- Runs beside a beam and passes a screw's thrust to a table: 724 N, 2,170 N at peak, acting at y 3, z 0.
- Datum: middle of the beam; x along, y outward. Beam's face at y 22.5.
- Yoke: 69.98 × 28 mm, y 23 to 30, M3 screws at x ±30, z ±9; takes grease at x 0, z 9.
- Table: notch 46 H7 long, z 14.5 to 30.5, y up to 40; an M6 screw along x from each end at y 31.5, z 24, 12.5 mm deep, 7.5 kN.
- Sealing band, 10 mm wide, rises to y 28.7 and is threaded from outside.
- Cover 104 × 10 × 3 mm, M2.5 at x ±25.
- End caps at x ±52.5: M2.5 at y 28, z ±9.5.
- Felts on the inner face, backs at y 24.2: 1.5 mm wide along it, 3 mm at the ends.
- M6 grease nipple on top, y 33.5; its head stands 3 mm high in a 9 mm hole through the table, which also lets the grease gun in.
- 1,000 yearly.

Thrust enters and leaves through fitted ends, not screws in shear. The yoke sits in a 70 H7 seat, and a tenon 45.98 mm long fills the table's notch with 0.02 mm of play, which the M6 screws then clamp away.

Those screws lie 37 mm from the thrust line, so peak tipping is 81 N m. At friction 0.2 the two faces hold 2 × 1,500 × 23 = 69 N m; their clamping pressure adds about 36 N m.

It is milled from 6061-T6 flat bar on its four long sides; the end and tenon holes are drilled in a jig. The bar is 17 mm deep: 7 mm for yoke and band tunnel, and 10 mm of wall for the M3 threads, into which the cover is sunk by 3 mm.

A window 42 × 10.5 mm under the cover lets a hand lead the band through. A step 1.2 mm deep round the inner face holds the felts. A 2 mm drilling brings grease from the nipple down to the yoke.

The model, in CadQuery:

```python
"""Carrier."""

import math
import cadquery as cq

TAP_DRILL = {2.5: 2.05, 3: 2.5, 4: 3.3, 6: 5}
DRILL_POINT = 140
LEAD_IN = 0.5
FIT_PLAY = 0.02
BODY_W = 45
HALF = BODY_W / 2
SEAT_Z = 21.5
AXIS_Z = HALF
RAIL_Z = AXIS_Z + SEAT_Z
GUIDE_TOP = 15
BAND_WAY = 10.5
YOKE_L = 70
YOKE_THREAD = (6, 7)
YOKE_SCREWS = [(x, z) for x in (-30, 30) for z in (-9, 9)]
GREASE_D = 2
GREASE_Z = 9
OUTLET_D = 2.5
CARRIAGE_L = 105
CARRIER_IN, CARRIER_OUT, CARRIER_H = 23, 40, 28
CHIN_Z, CHIN_ANGLE = 5.5, 30
CHIN_Y = CHIN_Z * math.tan(math.radians(CHIN_ANGLE))
NOTCH_L, TENON_Z = 46, 30
TENON_L = NOTCH_L - FIT_PLAY  # over its thrust faces
SEAM_W, SEAM_DEPTH, SEAM_R = 1, 2, 1.5
SCORE_Z, SCORE_DEPTH = 9, 0.4
TUNNEL_Y = 30
WINDOW_L = 42
WINDOW_R = 3
LID_T = 3
LID_X = (-25, 25)
NIPPLE_Y, NIPPLE_THREAD = 33.5, (6.5, 8)
WIPER_SCREWS, WIPER_THREAD = [(28, -9.5), (28, 9.5)], (7, 8.5)
FELT_T, FELT_SQUEEZE, SIDE_FELT_W, END_FELT_W = 2, 0.3, 1.5, 3
FELT_Y = HALF + FELT_T - FELT_SQUEEZE
SADDLE_Z = RAIL_Z + GUIDE_TOP
BOLT_Y = 31.5
BOLT_Z = -12.5
TENON_BOLT_Z = SADDLE_Z + BOLT_Z - AXIS_Z
TENON_THREAD = (15, 17)
CARRIER_SECTION = [(CARRIER_IN, -CARRIER_H / 2), (CARRIER_OUT - CHIN_Y, -CARRIER_H / 2),
                   (CARRIER_OUT, CHIN_Z - CARRIER_H / 2), (CARRIER_OUT, TENON_Z), (CARRIER_IN, TENON_Z)]


def facing(at, out):
    """A place on a face, with its z pointing out of the material."""
    return cq.Plane(origin=at, normal=out).location


def point_length(d):
    return d / 2 / math.tan(math.radians(DRILL_POINT / 2))


def drilling(d, depth, wide=0, wide_depth=0):
    """A blind hole down from z = 0 with its drill point; its upper part may be tapped or reamed wider."""
    profile = [(0, 0), (0, -depth - point_length(d)), (d / 2, -depth)]
    if wide:
        profile += [(d / 2, -wide_depth), (wide / 2, -wide_depth), (wide / 2, 0)]
    else:
        profile += [(d / 2, 0)]
    return cq.Workplane("XZ").polyline(profile).close().revolve(360, (0, 0, 0), (0, 1, 0)).val()


def tapping(size, thread, depth):
    return drilling(TAP_DRILL[size], depth, size, thread)


def felt_step(depth):
    """The step round the inner face of carrier and yoke, in which the felt strips lie."""
    return (
        inner.rect(CARRIAGE_L, CARRIER_H)
        .rect(CARRIAGE_L - 2 * END_FELT_W, CARRIER_H - 2 * SIDE_FELT_W)
        .extrude(-depth)
    )


inner = cq.Workplane("XZ", origin=(0, CARRIER_IN, 0))
outer = cq.Workplane("XZ", origin=(0, CARRIER_OUT, 0))

carrier = cq.Workplane("YZ").polyline(CARRIER_SECTION).close().extrude(CARRIAGE_L / 2, both=True)
carrier = carrier.cut(
    cq.Workplane("YZ").center(CARRIER_OUT, SCORE_Z).polygon(4, 2 * SCORE_DEPTH).extrude(CARRIAGE_L / 2, both=True)
)
carrier = carrier.cut(
    cq.Workplane("YZ").center(CARRIER_OUT, 0).rect(2 * LID_T, BAND_WAY).extrude(CARRIAGE_L / 2, both=True)
)

# Shoulders beside the tenon
carrier = carrier.cut(
    cq.Workplane("XY", origin=(0, 0, CARRIER_H / 2))
    .rarray(CARRIAGE_L, 1, 2, 1)
    .rect(CARRIAGE_L - TENON_L, 3 * CARRIER_OUT)
    .extrude(TENON_Z)
)
carrier = carrier.faces(">Z").edges("|Y").chamfer(LEAD_IN)

# The tenon's thrust faces are relieved along their outer edge, which leaves an open seam
carrier = carrier.cut(
    cq.Workplane("XZ", origin=(0, CARRIER_OUT, CARRIER_H))
    .rarray(CARRIAGE_L, 1, 2, 1)
    .rect(CARRIAGE_L - NOTCH_L + 2 * SEAM_W, CARRIER_H)
    .extrude(SEAM_DEPTH)
    .edges("|Y")
    .fillet(SEAM_R)
)

# Seat 70 H7 for the yoke, whose ends take the thrust, and a tunnel for the band
carrier = carrier.cut(inner.rect(YOKE_L, CARRIER_H).extrude(CARRIER_IN - TUNNEL_Y))
carrier = carrier.cut(inner.rect(CARRIAGE_L, BAND_WAY).extrude(CARRIER_IN - TUNNEL_Y))
carrier = carrier.cut(felt_step(FELT_Y - CARRIER_IN))

# Window through which the band is led by hand
carrier = carrier.cut(
    outer.rect(WINDOW_L, BAND_WAY).extrude(CARRIER_OUT - TUNNEL_Y).edges("|Y").fillet(WINDOW_R)
)

for x, z in YOKE_SCREWS:
    carrier = carrier.cut(tapping(3, *YOKE_THREAD).moved(facing((x, TUNNEL_Y, z), (0, -1, 0))))
for way in (-1, 1):
    carrier = carrier.cut(
        tapping(6, *TENON_THREAD).moved(facing((way * TENON_L / 2, BOLT_Y, TENON_BOLT_Z), (way, 0, 0)))
    )
carrier = carrier.cut(
    outer.pushPoints([(x, 0) for x in LID_X]).circle(2.5 / 2).extrude(CARRIER_OUT - CARRIER_IN)
)
for way in (-1, 1):
    for y, z in WIPER_SCREWS:
        carrier = carrier.cut(
            tapping(2.5, *WIPER_THREAD).moved(facing((way * CARRIAGE_L / 2, y, z), (way, 0, 0)))
        )

# Grease way from the nipple down to the yoke
nipple = facing((0, NIPPLE_Y, TENON_Z), (0, 0, 1))
carrier = carrier.cut(tapping(6, *NIPPLE_THREAD).moved(nipple))
carrier = carrier.cut(drilling(GREASE_D, TENON_Z - GREASE_Z + GREASE_D).moved(nipple))
carrier = carrier.cut(
    drilling(OUTLET_D, NIPPLE_Y - TUNNEL_Y).moved(facing((0, TUNNEL_Y, GREASE_Z), (0, -1, 0)))
)

result = carrier
```
